- Where it goes: in the end wall of a small servo's case, round the lead. Datum: the wall's outer face, on the lead's centreline.
- Opening: 5.8 mm wide, 2.5 mm high, through a 1 mm wall. It is split at mid-height between two mouldings, which close on the grommet during assembly.
- Lead: flat, three wires side by side, each 1.3 mm across, at 1.35 mm pitch. It is threaded through before its wires are soldered.
- Inside: 7.6 mm of width is free; a circuit board's edge lies 2.2 mm behind the outer face.
- Outside: at most 7 mm of projection.
- Loads: a 20 N tug on the lead must not reach the solder joints, and the lead must not kink at the wall under vibration.
- Oil, fuel traces, damp. 100,000 a year.

The closing case can do the gripping. The neck is 2.8 mm high in a 2.5 mm opening, so the rubber above and below the wires, 1.5 mm in all, is squeezed by a fifth and holds the lead. Whether friction alone stands 20 N must be tested.

Nitrile rubber withstands the oil and fuel. It is pressed in a mould parted along the lead, with a side core for the 4 x 1.3 mm slot that takes the three wires.

A collar outside, 7.2 x 4.2 mm, and a flange inside, 7.2 mm wide, take the wall between them and hold the grommet against pulls and pushes. The inner flange is only 0.9 mm thick and ends 0.25 mm short of the board.

Outside, a sleeve reaches 5.8 mm from the wall. It narrows from 6.4 x 3.4 mm to 5.6 x 2.7 mm, so it bends more easily toward its tip and spreads the lead's bend.

The model, in CadQuery:

```python
"""Grommet. Its origin is on the lead, in the case's outer face."""

import cadquery as cq

WALL = 1
EDGE_R = 0.5
WIRE_D, WIRE_PITCH = 1.3, 1.35
NECK_W, NECK_H = 5.8, 2.8
COLLAR_W, COLLAR_H, COLLAR_T = 7.2, 4.2, 0.9
SLEEVE_ROOT_W, SLEEVE_ROOT_H, SLEEVE_TIP_W, SLEEVE_TIP_H, SLEEVE_L = 6.4, 3.4, 5.6, 2.7, 5.8
SLEEVE_STEP_X, SLEEVE_STEP = 4.7, 0.2


def lead_section(x, w, h):
    """A rounded rectangle across the lead."""
    return cq.Sketch().rect(w, h).vertices().fillet(EDGE_R).moved(cq.Location((0, 0, x)))


lead = cq.Workplane("YZ")

collar = lead.placeSketch(lead_section(0, COLLAR_W, COLLAR_H)).extrude(COLLAR_T)
sleeve = lead.placeSketch(
    lead_section(COLLAR_T, SLEEVE_ROOT_W, SLEEVE_ROOT_H),
    lead_section(SLEEVE_STEP_X, SLEEVE_TIP_W + 2 * SLEEVE_STEP, SLEEVE_TIP_H + 2 * SLEEVE_STEP),
).loft()
tip = lead.placeSketch(lead_section(SLEEVE_STEP_X, SLEEVE_TIP_W, SLEEVE_TIP_H)).extrude(SLEEVE_L - SLEEVE_STEP_X)
neck = lead.placeSketch(lead_section(0, NECK_W, NECK_H)).extrude(-WALL - 0.05)
inner_collar = lead.placeSketch(lead_section(-WALL - 0.05, COLLAR_W, NECK_H)).extrude(-COLLAR_T)
wires = lead.slot2D(2 * WIRE_PITCH + WIRE_D, WIRE_D).extrude(SLEEVE_L, both=True)

result = collar.union(sleeve).union(tip).union(neck).union(inner_collar).cut(wires)
```
